Two crossbars of a small robot chassis are tied together by this lengthwise member, which also carries the load. Measured from its near end, the crossbars pass under it at 19 and 225 mm, each 38 mm wide. Their 3 mm dowels stand 2 mm proud at 7.5, 30.5, 213.5 and 236.5 mm, alternately 11.5 mm left and right of the middle line. Hand clamps press down with 750 N at 19 and 230 mm, through swivel pads 20 mm across with a 10 mm collar. A 3 kg load is bolted on at 157 mm, and users must be able to fix it without drilling. They may later move the far crossbar 150 mm farther out. The member must not exceed 500 mm, and 500 are made a year for indoor use.

Fixing a load anywhere without drilling calls for a T-slot, so this is a length of 6063-T6 extrusion, 38 × 14 mm, with a 15 mm mouth and a slot 30 × 5.5 mm inside.

The moved crossbar needs 225 + 150 + 19 = 394 mm of bar. At 450 mm there is some to spare, within the 500 limit. Without holes there for the crossbar's dowels, the bar would ride 2 mm up on them. So it has two more 3.2 mm holes through the floor, at 363.5 mm, 11.5 mm left of the middle line, and at 386.5 mm, 11.5 mm right of it.

The payload hardly strains it: 30 N × 206 mm / 4 = 1.5 N m on 800 mm³ is 2 MPa. The far clamp pad matters more, because it stands on the lips. Each takes 375 N about 6 mm from its root, over 12 mm of length, which gives about 55 MPa in the 4.5 mm thickness. The near pad slides into the open end of the slot and presses on the floor; its collar passes the mouth.

Six 3.2 mm holes, drilled through the 4 mm floor from below, drop over the dowels with 0.2 mm of play: two for the near crossbar, and two for each place of the far one.

The model, in CadQuery:

```python
"""Spine, slot up: x runs along it from the middle of its length, so the near end is at x = -225; z = 0 is the underside."""

import cadquery as cq

LIP_Y = 11.5
M3_FINE = 3.2
BAR_W, BAR_H, BAR_FLOOR, BAR_EDGE_R = 38, 14, 4, 0.5
SLOT_W, SLOT_H, SLOT_MOUTH = 30, 5.5, 15
WHEELBASE = 206
FAR_BAR_SHIFT = 150  # the far crossbar may later stand this much farther out
SPINE_L = 450
SPINE_Y = (SPINE_L - WHEELBASE - BAR_W) / 2
CROSSING_DOWELS = [(-LIP_Y, -LIP_Y), (LIP_Y, LIP_Y)]


def bar_section():
    half = [
        (BAR_W / 2, 0),
        (BAR_W / 2, BAR_H),
        (SLOT_MOUTH / 2, BAR_H),
        (SLOT_MOUTH / 2, BAR_FLOOR + SLOT_H),
        (SLOT_W / 2, BAR_FLOOR + SLOT_H),
        (SLOT_W / 2, BAR_FLOOR),
    ]
    other_half = [(-y, z) for y, z in reversed(half)]
    return cq.Workplane("YZ").polyline(half + other_half).close()


BAR_PLACES = (-WHEELBASE / 2, WHEELBASE / 2, WHEELBASE / 2 + FAR_BAR_SHIFT)
SPINE_HOLES = [(place + y - SPINE_Y, -x) for place in BAR_PLACES for x, y in CROSSING_DOWELS]

bar = bar_section().extrude(SPINE_L / 2, both=True).edges("|X").fillet(BAR_EDGE_R)
holes = cq.Workplane("XY").pushPoints(SPINE_HOLES).circle(M3_FINE / 2).extrude(BAR_FLOOR)

result = bar.cut(holes)
```
